Wanted: the centre frame of a cradle that holds a 7.7 kg drone on a camera tripod, 24 a year. It also has to stand level on the floor.

Datum: the middle of its underside, z up. A brass tripod bush, 9 across and 22 long, is glued in at the centre, its flange on top. Four arms lie on the frame at z 22, one at each corner. Each is held by two M4 through bolts, at (±98, ±98) and (±98, ±82), with lock nuts 7 across flats underneath. The nuts must not turn when the bolts are tightened from above. An arm's load acts 256 from the centre on the diagonal side, and reaches 38 N when the drone is set down on two legs. The arms should be propped some way beyond their bolts. Colour: white.

The load runs from four corners to one bush, so the frame is a square with two diagonals, open in between. Filament printing in white PETG makes it in one piece. It is printed with its flat top on the bed, so that the bars bend along their layers and not across them.

The square is 208 mm wide, with 7 mm outer bars and 11 mm diagonals, all 17 mm deep. At the edge of the 40 mm hub a diagonal sees 38 x 0.236 = 9 N m. With a section modulus of 11 x 17² / 6 = 530 mm³ that is 17 MPa, without counting the outer bars.

Only the hub and the eight bolt bosses reach the floor; the bars end 5 mm above it. Hexagonal pockets, 7.3 mm across flats and 10 mm deep, hold the nuts. A horn at each corner props the arm 26 mm beyond its bolts.

The model, in FreeCAD:

```python
"""Cradle truss. Origin in the middle of the face that sits on the tripod."""

import math
import FreeCAD as App
import Part
from FreeCAD import Vector

GLUE = 0.2  # play across a bonded seat
CLEAR = {2: 2.2, 3: 3.4, 4: 4.5, 5: 5.3}  # clearance holes
CRADLE_TOP = 34
CRADLE_PLY = 6
CRADLE_SCREWS, CRADLE_NUT = [(98, -98), (98, -82)], 10  # through bolts
TRUSS, TRUSS_TOP, TRUSS_DEPTH, TRUSS_BAR, TRUSS_DIAGONAL, TRUSS_HUB, TRUSS_BOSS = 208, CRADLE_TOP - 2 * CRADLE_PLY, 17, 7, 11, 40, 11.6
TRUSS_HORN = [(98, -104), (124, -104), (124, -94), (98, -77)]  # props the arm 26 beyond its screws
TRIPOD_BUSH = 9


def prism(points, z, height):
    corners = [Vector(x, y, z) for x, y in points]
    return Part.Face(Part.makePolygon(corners + corners[:1])).extrude(Vector(0, 0, height))


def upright(shape):
    return [e for e in shape.Edges if e.BoundBox.ZLength > 1]


inner, apex = TRUSS / 2 - TRUSS_BAR, TRUSS_DIAGONAL / math.sqrt(2)
screws = [(a * x, b * y) for a in (1, -1) for b in (1, -1) for x, y in CRADLE_SCREWS]
floor = TRUSS_TOP - TRUSS_DEPTH

opening = prism([(apex, 0), (inner, apex - inner), (inner, inner - apex)], floor - 1, TRUSS_DEPTH + 2)
opening = opening.makeFillet(5, upright(opening))

horn = prism(TRUSS_HORN, floor, TRUSS_DEPTH)
tip = max(x for x, y in TRUSS_HORN)
horn = horn.makeFillet(3, [e for e in upright(horn) if e.CenterOfMass.x > tip - 0.1])
horns = [horn, horn.mirror(Vector(0, 0, 0), Vector(1, 0, 0))]
horns += [h.mirror(Vector(0, 0, 0), Vector(0, 1, 0)) for h in horns]

truss = Part.makeBox(TRUSS, TRUSS, TRUSS_DEPTH, Vector(-TRUSS / 2, -TRUSS / 2, floor))
truss = truss.cut([opening.rotated(Vector(0, 0, 0), Vector(0, 0, 1), 90 * i) for i in range(4)])
truss = truss.multiFuse(horns).removeSplitter()

# hub and bosses stand on the floor
posts = [Part.makeCylinder(TRUSS_HUB / 2, TRUSS_TOP)]
posts += [Part.makeCylinder(TRUSS_BOSS / 2, TRUSS_TOP, Vector(x, y, 0)) for x, y in screws]
truss = truss.multiFuse(posts).removeSplitter()

holes = [Part.makeCylinder((TRIPOD_BUSH + GLUE) / 2, TRUSS_TOP + 2, Vector(0, 0, -1))]
holes += [Part.makeCylinder(CLEAR[4] / 2, TRUSS_TOP + 2, Vector(x, y, -1)) for x, y in screws]
truss = truss.cut(holes)

corner = 3.65 / math.cos(math.pi / 6)
hexagon = [(corner * math.cos(i * math.pi / 3), corner * math.sin(i * math.pi / 3)) for i in range(6)]
nuts = [prism([(x + u, y + v) for u, v in hexagon], -1, CRADLE_NUT + 1) for x, y in screws]
truss = truss.cut(nuts).removeSplitter()

result = truss
Part.show(result)
```
